Behind this panel on a driverless truck's right side are service openings, one of them for the knob that lowers the forks by hand. Heights are from the floor, lengths from the steering axis.

- It lies flat on an 8 mm steel side frame with M5 threads 85 mm ahead and 76 behind, at 96 and 761 mm.
- It covers openings that reach from 72 mm ahead to 63 behind, between 150 and 770 mm.
- Its neighbours are the nose cover, ending 100 mm ahead; the next panel, starting 92 behind; the top cover, down to 788; and a steel lug, up to 69.
- A bought snap-in pull, for a 28 × 60 mm opening in 2 mm sheet, sits 10 mm ahead at 730 mm.
- One person removes it with a hex key.
- 300 a year.

Nothing loads this panel, and the frame behind keeps it flat, so a plain blank of 1.9 mm DC01 is enough. It is laser cut and painted, with no folds. The thickness also suits the pull's snap barbs.

The outline is 185 × 713 mm. That leaves 3 mm to the nose cover, the top cover and the lug, and 4 mm to the next panel. The door therefore lifts straight off without moving anything else, which matters when someone has to reach the lowering knob in a hurry.

Four 5.5 mm holes take M5 screws. Three corners have a 14 mm radius and the upper front one 40 mm; the screw hole there still has 5 mm of metal round it. The pull's opening is 28.2 × 60.2 mm, 0.2 over its body, and its pocket drops into the frame's top opening.

The model, in build123d:

```python
"""Front door."""

from build123d import *

T2 = 1.9
CLEAR = {3: 3.4, 4: 4.5, 5: 5.5, 6: 6.6, 8: 9, 10: 11, 12: 13.5, 16: 17.5}
FRONT_DOOR_Y = (-97, 88)
DOOR_Z = (72, 785)
DOOR_INSET = (12, 24)
DOOR_R, DOOR_SHOULDER_R = 14, 40
PULL_AT = (-10, 730)
PULL = (28, 60, 14)


def rounded(points):
    """A face through corners (x, y) or (x, y, radius)."""
    with BuildSketch() as face:
        corners = [p[:2] for p in points]
        clockwise = sum((b[0] - a[0]) * (b[1] + a[1]) for a, b in zip(corners, corners[1:] + corners[:1])) > 0
        Polygon(*(corners[::-1] if clockwise else corners), align=None)
        for x, y, radius in (p for p in points if len(p) > 2):
            fillet(face.vertices().sort_by_distance((x, y, 0))[0], radius)
    return face.sketch.face()


def through(d, points, mode=Mode.SUBTRACT):
    """Holes through a flat plate."""
    with Locations(*[(*p[:2], 0) for p in points]):
        Cylinder(d / 2, 400, mode=mode)


def door_screws(span):
    return [(y, z) for y in (span[0] + DOOR_INSET[0], span[1] - DOOR_INSET[0]) for z in (DOOR_Z[0] + DOOR_INSET[1], DOOR_Z[1] - DOOR_INSET[1])]


def door(span, shoulder=DOOR_R):
    """shoulder: the radius of its upper front corner."""
    with BuildPart() as sheet:
        extrude(rounded([(span[0], DOOR_Z[0], DOOR_R), (span[1], DOOR_Z[0], DOOR_R), (span[1], DOOR_Z[1], DOOR_R), (span[0], DOOR_Z[1], shoulder)]), T2)
        through(CLEAR[5], door_screws(span))
    return sheet.part


with BuildPart() as sheet:
    add(door(FRONT_DOOR_Y, DOOR_SHOULDER_R))
    with BuildSketch():
        with Locations(PULL_AT):
            RectangleRounded(PULL[0] + 0.2, PULL[1] + 0.2, 4)
    extrude(amount=T2, mode=Mode.SUBTRACT)

result = sheet.part
```
